- A soft cover for the upper arm of a robot that works beside people. It takes knocks and hides a joint in the arm.
- Datum: the elbow axis; z up the arm.
- It goes on the arm's round tube, 85 mm outside, from z 70 to 199. The tube's top end turns against the shoulder, so the cover must stay clear of it.
- At z 70 the tube meets the elbow housing. Four screw heads at z 76 stand 0.4 mm proud. The housing keeps the tube's round shape down to z 52 at the rear, but only to z 67 in front. Its sides are cut back below z 67. On the side toward the body it has a lid, and the head of one lid screw, at z 58, stands up to 2.5 mm out of the round.
- The forearm folds up against the front by 150 degrees.
- The cover must come off for service with the arm assembled.
- Indoor use. 600 a year.

Because the arm is already assembled when the cover goes on, a closed tube is out. A flat blank is cut from 3 mm foam sheet, wrapped round and taped down, with an open seam. It peels off in the same way to reach the four screws. Foam of that thickness also swallows their heads. Over the lid screw's head it bulges by up to 2.5 mm.

The sleeve runs from z 51 to 185. The upper end stops 14 mm short of the tube's turning end. The lower one covers the joint at z 70 and ends at the rear where the housing leaves the round, so the edge is supported there almost to the last. At the sides the lowest 16 mm of foam bridge the housing's cut-backs, and give more under a knock.

In front the housing falls away earlier, and the forearm needs the room. There a notch 20 mm high lifts the edge to z 71, over 92 degrees of the circumference, and leaves the joint in view.

The blank is about 276 mm long, measured at mid thickness, and 134 mm wide. A simple cutting die makes outline and notch in one stroke.

The model, in FreeCAD:

```python
"""Arm sleeve, as wrapped. The origin lies on the tube's axis, 305 mm above the elbow axis; +y is the front."""

import math
import FreeCAD as App
import Part
from FreeCAD import Vector

UPPER_TUBE_D = 85
SLEEVE_Z, SLEEVE_T = (-254, -120), 3
SLEEVE_NOTCH_ANGLE, SLEEVE_NOTCH_HIGH = 92, 20  # in front, for the folded forearm

base = Vector(0, 0, SLEEVE_Z[0])
height = SLEEVE_Z[1] - SLEEVE_Z[0]
sleeve = Part.makeCylinder(UPPER_TUBE_D / 2 + SLEEVE_T, height, base)
sleeve = sleeve.cut(Part.makeCylinder(UPPER_TUBE_D / 2, height, base))

half = UPPER_TUBE_D * math.tan(math.radians(SLEEVE_NOTCH_ANGLE / 2))
notch = Part.Face(Part.makePolygon([
    base,
    base + Vector(half, UPPER_TUBE_D, 0),
    base + Vector(-half, UPPER_TUBE_D, 0),
    base,
])).extrude(Vector(0, 0, SLEEVE_NOTCH_HIGH))
sleeve = sleeve.cut(notch)

result = sleeve
Part.show(result)
```
